Axis as centre; z from the fan's outlet face, inlet face at 28 mm.
- Moves at least 3.0 l/s free and 35 Pa at no flow, at 6,000 rpm, anticlockwise seen from the inlet.
- Duct radius: 18.95 at z 0, 19.2 at z 24.5, flaring beyond.
- Behind it: a fixed motor base, radius 12.4, up to z 7.3, and seven vanes up to z 7.
- Steel shaft, held for good: Ø1.99, with a knurled Ø2.2 end from z 22.8 to 26.
- Steel cup carrying the magnet: Ø21.4, z 8 to 18.5, glued in and to be centred; its closed end is flat between radius 8 and 9.2.
- Fixed tube Ø6.6, ending at z 18.5.
- Spring Ø2.7 round the shaft pushes forward at z 22 with 2 N.
- Needs places for balancing putty.
- -10 to 70 °C, V-0 plastic, 200,000 a year.

I mould the impeller in PBT-GF30 V0 straight over the shaft, through a pin gate in the nose, so blades and shaft share one axis.

At 18.4 mm radius the tips clear the duct by 0.66 to 0.8 mm behind the inlet flare. Five blades each wrap 72° less a 0.3 mm gap. None overlaps the next, so the tool can part along the axis, with five slides for the rooms ahead of the leading edges. At the tip the blade steepens from 26° to 42°, to take in the air gently and then push it.

The hub grows to about 12 mm radius to cover the cup, and its rim stays 0.7 mm above the motor base. Inside, five crush ribs interfere 0.04 mm with the cup and centre it in its glue. Five radial ribs stop its closed end, stiffen the nose, and leave pockets for putty. A boss ends at z 22 for the spring and grips 4 mm of shaft, including the whole knurl.

The part in build123d (millimetres):

```python
"""Impeller."""

from functools import cache
from math import radians, sqrt, tan
from build123d import *

SEAM = 0.2
DRAFT = 0.6
WALL = 1.2
POCKET_H = 3
NOSE_Z, NOSE_R, NOSE_BLEND, SHOULDER_Z, SHOULDER_BLEND = 27.5, 6.6, 2.5, 21.6, 3
HUB_R, HUB_TAPER = 12, 3
WAIST_Z, WAIST_DRAFT = 20.3, 1.5  # behind the blades the hub narrows again, so that the core draws
HUB_Z = 8  # rear rim
GATE_D, GATE_DEPTH, PIP_D = 1.8, 0.3, 0.9
HUB_SEAM = [(7.6, 10), (8.7, 35), (9.8, 60)]  # radius, and angle ahead of the leading edge
BLADE_SEAM = [(9, -20), (18.3, -32)]  # the same across each blade
BLADES, TIP_R, ROOT_R, ROOT_BLEND, EDGE_OFFSET, BLADE_TURN = 5, 18.4, 5, 0.4, 0.8, 3
BLADE_GAP = 0.3  # each blade ends just short of the next, for the mould's shut-off
BLADE_ROWS = [(25.8, 1.0, 26.8, 0.8), (24.7, 1.6, 25.4, 1.1), (23.4, 2.0, 23.9, 1.1), (21.9, 2.2, 22.2, 1.2), (20.2, 2.3, 20.3, 1.2),
              (18.3, 2.3, 18.3, 1.2), (16.1, 2.3, 16.1, 1.2), (13.7, 2.2, 13.7, 1.2), (11.1, 2.0, 11.1, 1.2)]
TAIL_Z = BLADE_ROWS[-1][0]
HUB_BOSS_R, HUB_BOSS_Z, RIB_T, RIB_R = 2.2, 22, 0.9, 8
CRUSH_D, CRUSH_FIT = 1, 0.08  # five crush ribs centre the yoke in its glue
SHAFT_D, SHAFT_FIT, SHAFT_Z, SHAFT_TOP, SHAFT_CHAMFER = 2, 0.01, 1.3, 26, 0.3  # the inner rings slide, so that the spring can load them
KNURL_D, KNURL_Z = 2.2, 22.8  # the end that the hub is moulded over
GROOVE_D = 1.5
CLIP_T = 0.4
GROOVE_W = 0.5  # the shaft's clip groove, as wide as the narrowest grooving tool
REAR_BEARING_Z = POCKET_H
SPACER_T = 0.5
CLIP_Z = REAR_BEARING_Z - SPACER_T - CLIP_T
GLUE = 0.03
YOKE_D = 21.4
YOKE_H = 10.5
ON_Z = (Align.CENTER, Align.CENTER, Align.MIN)
FROM_AXIS = (Align.MIN, Align.CENTER)


def turned(*points):
    """The solid of revolution of an outline of (radius, z)."""
    with BuildPart() as part:
        with BuildSketch(Plane.XZ):
            Polygon(*points, align=None)
        revolve()
    return part.part


@cache
def blade(lee=0):
    """One blade, lofted through its rulings; with lee, the room behind it out to that radius."""
    sections, last, floor = [], len(BLADE_ROWS) - 1, TAIL_Z - 1.5
    for k, (root_z, root_t, tip_z, tip_t) in enumerate(BLADE_ROWS):
        side = EDGE_OFFSET + BLADE_GAP * k / last
        tip = sqrt(TIP_R**2 - side**2)
        if lee:
            low, high, lean = (root_z, tip_z, 0) if k else (root_z - root_t / 2, tip_z - tip_t / 2, BLADE_GAP / (NOSE_Z - HUB_Z))
            high = low + (high - low) * (lee - ROOT_R) / (tip - ROOT_R)
            corners = [(ROOT_R, side, low), (lee, side, high), (lee, side + lean * (high - floor), floor), (ROOT_R, side + lean * (low - floor), floor)]
        else:
            corners = [(ROOT_R, side, root_z + root_t / 2), (tip, side, tip_z + tip_t / 2), (tip, side, tip_z - tip_t / 2), (ROOT_R, side, root_z - root_t / 2)]
        sections.append(Wire.make_polygon(corners).rotate(Axis.Z, BLADE_TURN - 360 / BLADES * k / last))
    return Solid.make_loft(sections)


@cache
def hub_blank():
    """The hub's outside. Its draft runs toward the nose in front of the blades, and toward the rim behind them."""
    slope = tan(radians(WAIST_DRAFT))
    rim = HUB_R - (WAIST_Z - HUB_Z) * slope
    skin = turned((HUB_R, WAIST_Z), (rim, HUB_Z), (HUB_R + 1, HUB_Z), (HUB_R + 1, WAIST_Z))
    with BuildPart() as hub:
        with BuildSketch(Plane.XZ):
            Polygon((0, TAIL_Z), (HUB_R + (SHOULDER_Z - TAIL_Z) * tan(radians(HUB_TAPER)), TAIL_Z), (HUB_R, SHOULDER_Z), (NOSE_R, NOSE_Z), (0, NOSE_Z), align=None)
            fillet(vertices().sort_by_distance((NOSE_R, NOSE_Z))[0], NOSE_BLEND)
            fillet(vertices().sort_by_distance((HUB_R, SHOULDER_Z))[0], SHOULDER_BLEND)
        revolve()
        with PolarLocations(0, BLADES):
            add(blade(lee=TIP_R) & skin, mode=Mode.SUBTRACT)
        add(turned((0, HUB_Z), (rim, HUB_Z), (HUB_R - (WAIST_Z - TAIL_Z) * slope, TAIL_Z), (0, TAIL_Z)))
    return hub.part


@cache
def hub_room():
    """The hollow of the hub: yoke seat with its crush ribs, shaft boss, and ribs whose pockets take the balancing putty."""
    seat_r, seat_z, roof = YOKE_D / 2 + GLUE, HUB_Z + YOKE_H, NOSE_Z - WALL
    with BuildPart() as ribs:
        with BuildSketch(Plane.XY.offset(seat_z)):
            with PolarLocations(1.5, BLADES):
                Rectangle(seat_r - 1, RIB_T, align=FROM_AXIS)
        extrude(amount=NOSE_Z - seat_z, taper=-DRAFT)
        add(turned((0, seat_z), (RIB_R, seat_z), (HUB_BOSS_R + 1, HUB_BOSS_Z + 0.5), (0, HUB_BOSS_Z + 0.5)), mode=Mode.SUBTRACT)
    with BuildPart() as room:
        add(turned((0, HUB_Z), (seat_r + 0.15, HUB_Z), (seat_r, seat_z - 1),
                   (seat_r - 0.2, SHOULDER_Z - 0.4), (NOSE_R - 0.7, roof), (HUB_BOSS_R + 0.4, roof), (HUB_BOSS_R + 0.1, roof - 0.3),
                   (HUB_BOSS_R, HUB_BOSS_Z), (0, HUB_BOSS_Z)))
        add(ribs.part, mode=Mode.SUBTRACT)
        with PolarLocations((YOKE_D - CRUSH_FIT + CRUSH_D) / 2, BLADES):
            add(turned((0, HUB_Z), (CRUSH_D / 2, HUB_Z + 2), (CRUSH_D / 2, seat_z + 0.2), (0, seat_z + 0.2)), mode=Mode.SUBTRACT)
    return room.part


@cache
def make_impeller():
    with BuildPart() as seam:
        with BuildSketch(Plane.XY.offset(SHOULDER_Z)):
            SlotArc(Edge.make_three_point_arc(*[Vector(r, 0).rotate(Axis.Z, BLADE_TURN + angle) for r, angle in HUB_SEAM]), SEAM)
        extrude(amount=NOSE_Z - SHOULDER_Z)
        add(Pos(0, 0, SEAM / 2) * hub_blank(), mode=Mode.INTERSECT)
    with BuildPart() as blade_seam:
        with BuildSketch(Plane.XY.offset(TAIL_Z)):
            SlotArc(Edge.make_line(*[Vector(r, 0).rotate(Axis.Z, BLADE_TURN + angle) for r, angle in BLADE_SEAM]), SEAM)
        extrude(amount=NOSE_Z - TAIL_Z)
        add(Pos(0, 0, SEAM) * blade(), mode=Mode.INTERSECT)
    with BuildPart() as impeller:
        add(hub_blank())
        with PolarLocations(0, BLADES):
            add(blade())
        fronts = faces().filter_by(lambda face: face.normal_at().Z > 0.2).filter_by(GeomType.BSPLINE).sort_by(SortBy.AREA)[-BLADES:]
        fillet([edge for edge in fronts.edges() if hub_blank().distance_to(edge @ 0.5) < 0.01], ROOT_BLEND)
        with PolarLocations(0, BLADES):
            add(seam.part)
            add(blade_seam.part)
        add([hub_room(), make_shaft()], mode=Mode.SUBTRACT)
        # dimple round the gate
        add(turned((PIP_D / 2, NOSE_Z), (PIP_D / 2 + 0.05, NOSE_Z - GATE_DEPTH), (GATE_D / 2 - 0.15, NOSE_Z - GATE_DEPTH), (GATE_D / 2, NOSE_Z)), mode=Mode.SUBTRACT)
    return impeller.part


@cache
def make_shaft():
    with BuildPart() as shaft:
        with Locations((0, 0, SHAFT_Z)):
            Cylinder((SHAFT_D - SHAFT_FIT) / 2, KNURL_Z - SHAFT_Z, align=ON_Z)
        with Locations((0, 0, KNURL_Z)):
            Cylinder(KNURL_D / 2, SHAFT_TOP - KNURL_Z, align=ON_Z)
        rims = edges().filter_by(GeomType.CIRCLE).sort_by(Axis.Z)
        chamfer([rims[0], rims[-1]], SHAFT_CHAMFER)
        with BuildSketch(Plane.XZ):
            with Locations((GROOVE_D / 2, CLIP_Z)):
                Rectangle(SHAFT_D, GROOVE_W, align=Align.MIN)
        revolve(mode=Mode.SUBTRACT)
    return shaft.part


result = make_impeller()
```
